Between a gearbox and a field robot's wheel, this part passes on up to 150 N·m, carries the wheel's 2,500 N, and keeps mud out of the hub bearings. From the hub's outer face, Z outward, the hub is 144 mm in diameter with a 120 mm register bore and eight M5 threads on a 131 mm circle; the gearbox shaft, DIN 5480 22 × 1.25 × 16, runs from a shoulder at Z −9 to Z 22. The steel rim must seat at Z 16, where it lies flat from its 60 mm centre hole out to 87 mm radius and has four 11 mm holes on a 100 mm circle, midway between pairs of hub threads; 160 are needed a year.

Torque enters on a small spline, and that sets the material. At 150 N·m and a mean radius of 10.3 mm, the flanks bear 37 MPa with three quarters of the teeth sharing. I choose 7075-T6, which resists wear there better than softer aluminium and is lighter than steel.

The disc is 144 mm across and 16 mm thick, which puts the rim where it belongs. An 8 mm spigot centres it in the hub and carries an O-ring groove; a 59.9 mm boss outside centres the rim. The rim covers the hub screws, so their eight holes are countersunk.

The four M10 holes are blind and stop 1.5 mm short of the inner face, so mud can't follow the bolts. A 32 mm seat takes a plug over the spline. Spigot and bore are turned in one chucking; spline and holes follow.

The model, in CadQuery:

```python
"""Wheel flange. Here Z points inward, toward the gearbox, and the hub's outer face lies at Z = -22; the brief counts Z outward from that face."""

from math import cos, pi, radians, sin, tan
import cadquery as cq

MODULE = 1.25
GEARBOX_SPLINE = (22, 16)
HUB_FACE = -22
HUB_D = 144
HUB_SPIGOT = 120
HUB_CIRCLE = 131
DISC_Z = -38
WHEEL_CIRCLE = 100
WHEEL_PILOT = 60
BOSS_Z, SPIGOT_Z, PLUG = DISC_Z - 12, HUB_FACE + 8, (32, 5)
O_GROOVE = (HUB_SPIGOT - 3.2, HUB_FACE + 2.5, HUB_FACE + 5.2)  # for a 2 mm O-ring to ISO 3601
PITCH = {3: 0.5, 4: 0.7, 5: 0.8, 6: 1, 8: 1.25, 10: 1.5}
CLEAR = {3: 3.4, 4: 4.5, 5: 5.5, 6: 6.6, 8: 9, 10: 11}


def tapped(places, d, depth, z):
    """Blind threads, drilled three pitches deeper."""
    drill_r, drilled = (d - PITCH[d]) / 2, depth + 3 * PITCH[d]
    # Drilled holes that end in the point of a 140 degree drill.
    hole = (
        cq.Workplane("XZ")
        .polyline([
            (0, z), (d / 2, z), (d / 2, z + depth), (drill_r, z + depth),
            (drill_r, z + drilled), (0, z + drilled + drill_r * tan(radians(20))),
        ])
        .close()
        .revolve(360, (0, 0, 0), (0, 1, 0))
        .val()
    )
    return places.eachpoint(lambda place: hole.moved(place), True)


def sunk(part, places, d, depth):
    """Holes for ISO 10642 screws."""
    return part.copyWorkplane(places).polarArray(HUB_CIRCLE / 2, 22.5, 360, 8).cskHole(CLEAR[d], 2 * 1.12 * d, 90, depth)


def spline_outline(d, teeth, bore):
    """A DIN 5480 spline, as the shaft or as its bore."""
    # its involute flanks are drawn straight
    mean = (d - 1.1 * MODULE) / 2
    tip, root, play = (d / 2, d / 2 - MODULE, 0.02) if bore else (d / 2 - 0.1 * MODULE, d / 2 - 1.1 * MODULE, 0)
    flank = [(r, pi / 2 / teeth + (play - (r - mean) * tan(radians(30))) / mean) for r in (root, tip)]
    tooth = [*[(r, -a) for r, a in flank], *flank[::-1]]
    return [(r * cos(a + 2 * pi * k / teeth), r * sin(a + 2 * pi * k / teeth)) for k in range(teeth) for r, a in tooth]


def make_wheel_flange():
    """At 150 N m its spline bears 37 MPa."""
    spigot, pilot, recess, (groove, near, far) = HUB_SPIGOT - 0.05, WHEEL_PILOT - 0.1, BOSS_Z + PLUG[1], O_GROOVE
    bore = GEARBOX_SPLINE[0] - 2 * MODULE
    part = (
        cq.Workplane("XZ")
        .polyline([
            (PLUG[0] / 2, BOSS_Z),
            (pilot / 2 - 1.5, BOSS_Z), (pilot / 2, BOSS_Z + 1.5),
            (pilot / 2, DISC_Z),
            (HUB_D / 2 - 0.5, DISC_Z), (HUB_D / 2, DISC_Z + 0.5),
            (HUB_D / 2, HUB_FACE),
            (spigot / 2, HUB_FACE),
            (spigot / 2, near), (groove / 2, near), (groove / 2, far), (spigot / 2, far),
            (spigot / 2, SPIGOT_Z - 0.8), (spigot / 2 - 0.8, SPIGOT_Z),
            (bore / 2 + 1, SPIGOT_Z), (bore / 2, SPIGOT_Z - 1),
            (bore / 2, recess),
            (PLUG[0] / 2, recess),
        ])
        .close()
        .revolve(360, (0, 0, 0), (0, 1, 0))
    )
    spline = (
        cq.Workplane("XY", origin=(0, 0, recess))
        .polyline(spline_outline(*GEARBOX_SPLINE, True))
        .close()
        .extrude(SPIGOT_Z - recess)
    )
    part = part.cut(spline)
    part = part.cut(tapped(cq.Workplane("XY").polarArray(WHEEL_CIRCLE / 2, 45, 360, 4), 10, 16.5, DISC_Z))
    disc_face = cq.Workplane(cq.Plane(origin=(0, 0, DISC_Z), xDir=(1, 0, 0), normal=(0, 0, -1)))
    return sunk(part, disc_face, 5, HUB_FACE - DISC_Z)


result = make_wheel_flange()
```
